- Job: turn in 45° steps on a floor leaning 45°, pick single pellets from the heap at the low side and carry each up to an outlet.
- Pellets: 3.2 mm across, 2.4 mm high; up to 20 g lie on the part.
- Datum: middle of the floor's upper face, heights square to it.
- Outlet: 6.5 mm hole at radius 27, 27.6° clockwise from straight uphill, seen from above. At rest no pellet may lie over it.
- Hopper bore: 63.4 mm. A roof covers the outlet 4.0 mm above the floor; it stands still in use and lifts out before the part.
- Motor shaft: 5 mm, two flats 3 mm across from the floor up, ending at +6.0. In the starting position the flats face uphill and downhill. It passes a 9.3 mm hole; the motor's bush ends at −2.5.
- Torque: 25 N mm at most.
- Must come out for washing; tools reach it only from straight above, through the upright hopper.
- Quantity: 300 a year.

The pellet's height settles the thickness. A 2 mm plate on a thrust ring 0.4 mm high puts the top 2.4 mm above the floor, flush with a pellet lying in its pocket, so a second one slides off. The plate is 62 mm across, 0.7 mm clear of the bore all round.

Eight 4 mm pockets on the 27 mm radius match the 45° step. They are set half a step away from the outlet, so it is covered at rest.

PA12 powder printing makes hub and plate in one piece; built flat, the pockets and shaft hole come out round. The hole has flats 3.2 mm apart and ends 0.8 mm beyond the shaft, so the ring sets the height and not the shaft's end. A neck 8.5 mm across reaches into the floor and stops 0.5 mm above the bush.

An M3 set screw in a brass insert locks the hub. Its boss leans up 30° from the plate. Turned uphill on the 45° floor, that is 15° from vertical, where a straight key reaches it.

CAD program (CadQuery, mm):

```python
"""Disk. Origin: on the axis, at the plate's underside, 0.4 mm above the floor; y runs downhill."""

from math import asin, cos, degrees, radians, sin
import cadquery as cq

LEAD_IN, FUNNEL = 0.4, 1  # chamfers; the larger one where a piece is put in out of sight
HOPPER_X = 12.5
FLOOR_T = 3
PAD_T = 1  # motor seat under the floor
DISK_D, DISK_T, DISK_GAP = 62, 2, 0.4  # a pocket is one pellet deep, so a second one slides off
THRUST_RING = (24, 28)  # pushed home, the disk lies square on this ring, whose height is the gap
NECK_D, NECK_L, BORE_SPARE = 8.5, 2.4, 0.8  # the hub reaches down into the floor, and its bore never bottoms on the shaft
POCKETS, POCKET_D, POCKET_R = 8, 4, 27
HUB_D, HUB_H, SET_BOSS_D = 12, 9, 8
SET_SLANT, SET_Z, SET_REACH = 30, 3.6, 7.5  # the set screw leans up, so a straight key reaches it through the hopper's mouth
INSERT_D = 4
INSERT_L = 4
SET_D = 3
SHAFT_D = 5
SHAFT_L = 10
SHAFT_FLATS = 3
SHAFT_PLAY = 0.2
SHAFT_END = SHAFT_L - FLOOR_T - PAD_T - DISK_GAP
SET_AXIS = cq.Plane(
    origin=(0, -SHAFT_FLATS / 2, SET_Z),
    xDir=(1, 0, 0),
    normal=(0, -cos(radians(SET_SLANT)), sin(radians(SET_SLANT))),
)
POCKET_START = -90 - degrees(asin(HOPPER_X / POCKET_R)) + 180 / POCKETS  # at rest the outlet lies between two pockets


def bore(workplane, d, depth, lead_in=LEAD_IN):
    """The cutter for a hole into the material behind a workplane, with a lead-in."""
    plane = workplane.plane
    cone = cq.Solid.makeCone(d / 2 + lead_in, d / 2, lead_in, plane.origin, plane.zDir * -1)
    return workplane.circle(d / 2).extrude(-depth).union(cq.Workplane(obj=cone))


set_face = cq.Workplane(SET_AXIS).workplane(offset=SET_REACH)

hub = cq.Workplane("XY").circle(HUB_D / 2).extrude(HUB_H).faces(">Z").edges().fillet(3)
set_boss = set_face.circle(SET_BOSS_D / 2).extrude(-(SET_REACH - 0.5))
thrust_ring = cq.Workplane("XY").circle(THRUST_RING[1] / 2).circle(THRUST_RING[0] / 2).extrude(-DISK_GAP)
neck = cq.Workplane("XY").circle(NECK_D / 2).extrude(-NECK_L).faces("<Z").edges().chamfer(LEAD_IN)

# 5 mm shaft with two flats
shaft = (
    cq.Workplane("XY")
    .circle((SHAFT_D + SHAFT_PLAY) / 2)
    .extrude(SHAFT_END + BORE_SPARE)
    .intersect(
        cq.Workplane("XY")
        .rect(2 * SHAFT_D, SHAFT_FLATS + SHAFT_PLAY)
        .extrude(SHAFT_END + BORE_SPARE)
    )
)
funnel = cq.Workplane(obj=cq.Solid.makeCone((SHAFT_D + SHAFT_PLAY) / 2, SHAFT_FLATS / 2, FUNNEL))

disk = (
    cq.Workplane("XY")
    .circle(DISK_D / 2)
    .extrude(DISK_T)
    .faces(">Z")
    .workplane()
    .polarArray(POCKET_R, POCKET_START, 360, POCKETS)
    .cskHole(POCKET_D, POCKET_D + 2 * LEAD_IN, 90)
    .union(hub)
    .union(set_boss)
    .union(thrust_ring)
    .union(neck)
    .cut(bore(cq.Workplane("XY", origin=(0, 0, -NECK_L)).transformed(rotate=(180, 0, 0)), SHAFT_D + SHAFT_PLAY, NECK_L))
    .cut(shaft)
    .cut(funnel)
    .cut(bore(set_face, INSERT_D, INSERT_L))
    .cut(set_face.circle(SET_D / 2 + 0.1).extrude(-(SET_REACH + 1)))
)

result = disk
```
